This pin joins a counterbalance cylinder's rod eye to a robot's link arm. The cylinder pulls with up to 52 kN, and the eye swings slowly back and forth with every cycle.

Depths count from the machined outer face of the arm's fork. A 40 mm bore passes through both cheeks: the near one is 54 mm thick, the slot runs from 54 to 112 mm, and the far cheek ends at about 160 mm. In the eye, centred 83 mm deep, sit two needle bearings for a 40 mm shaft. They have no inner rings and must be greased from outside.

The face is flat over 90 mm and has two M8 threads opposite each other on a 62 mm circle. The pin must neither turn nor creep out, and must come out from this side. Dusty hall, 400 a year.

The needles run directly on the pin, so its surface is a bearing race. It is turned from 16MnCr5, case-hardened to 60 HRC with a 0.8 mm case, and ground to 39.96 mm over its length, so it slides into the bore by hand.

Treated as a beam across the 58 mm slot, it sees 52 kN × 58 / 4 = 754 N m, or 120 MPa in a 40 mm section. The tough core bears that easily.

The shank is 155 mm long, which gives it 43 mm in the far cheek and keeps its end inside. A head of 84 × 10 mm lies on the outer face. Two M8 screws through it stop both turning and creeping, and their heads fit within its rim.

Grease enters at an M10 × 1 nipple in the head, follows an 8 mm bore and leaves through a 3 mm hole 83 mm down, between the two bearings.

CAD program (CadQuery, mm):

```python
"""Link pin. z = 0 is the arm's machined outer face, on which the head lies; the shank runs toward -z.
EAR_Z and BALANCER_Z are the heights of that face and of the eye's middle in the arm's own frame, 83 apart."""

import math
import cadquery as cq

LEAD_IN = 1
FIT = 0.04  # comes off a spigot's diameter
CLEARANCE = {3: 3.4, 4: 4.5, 5: 5.5, 6: 6.6, 8: 9, 10: 11, 12: 13.5, 16: 17.5, 20: 24, 24: 26}  # ISO 273
DRILL_POINT, JIG_DRILL_POINT = 140, 118
SMALL_PORT, SMALL_PORT_PITCH, SMALL_PORT_DEPTH, GREASE_WAY_D = 10, 1, 10, 3  # grease nipples DIN 71412 and plugs DIN 908, M10x1
EAR_Z = 318
BALANCER_Z = 235
PIN_D, PIN_HEAD_D, PIN_HEAD_T, LINK_PIN_L = 40, 84, 10, 155
KEEPER_BOLT_COUNT, KEEPER_BOLT_SIZE, KEEPER_BOLT_CIRCLE = 2, 8, 62


def drill_tip(d, angle=DRILL_POINT):
    return d / 2 / math.tan(math.radians(angle / 2))


def drill(d, depth, angle=DRILL_POINT):
    """A pointed drill sunk into the head's top face, on the pin's axis."""
    return (
        cq.Workplane("XZ", origin=(0, 0, PIN_HEAD_T))
        .polyline([(0, 0), (d / 2, 0), (d / 2, -depth), (0, -depth - drill_tip(d, angle))])
        .close()
        .revolve(360, (0, 0), (0, 1))
    )


JOURNAL_D = PIN_D - FIT
GREASE_BORE_D, GREASE_BORE_L = 8, PIN_HEAD_T + EAR_Z - BALANCER_Z + 2

shank = cq.Workplane("XY").circle(JOURNAL_D / 2).extrude(-LINK_PIN_L).faces("<Z").chamfer(LEAD_IN)
head = cq.Workplane("XY").circle(PIN_HEAD_D / 2).extrude(PIN_HEAD_T).faces(">Z").chamfer(LEAD_IN)

pin = (
    head.union(shank)
    .faces(">Z")
    .workplane(origin=(0, 0, PIN_HEAD_T))
    .polarArray(KEEPER_BOLT_CIRCLE / 2, 180 / KEEPER_BOLT_COUNT, 360, KEEPER_BOLT_COUNT)
    .hole(CLEARANCE[KEEPER_BOLT_SIZE])
)

# grease port, tapped in the head
pin = pin.faces(">Z").workplane(origin=(0, 0, PIN_HEAD_T)).hole(SMALL_PORT, SMALL_PORT_DEPTH)
pin = pin.cut(drill(SMALL_PORT - SMALL_PORT_PITCH, SMALL_PORT_DEPTH + 2 * SMALL_PORT_PITCH))

# grease bore, and the way out of it to the eye's middle
pin = pin.cut(drill(GREASE_BORE_D, GREASE_BORE_L, JIG_DRILL_POINT))
grease_way = (
    cq.Workplane("YZ", origin=(0, 0, BALANCER_Z - EAR_Z))
    .circle(GREASE_WAY_D / 2)
    .extrude(JOURNAL_D / 2)
)

result = pin.cut(grease_way)
```
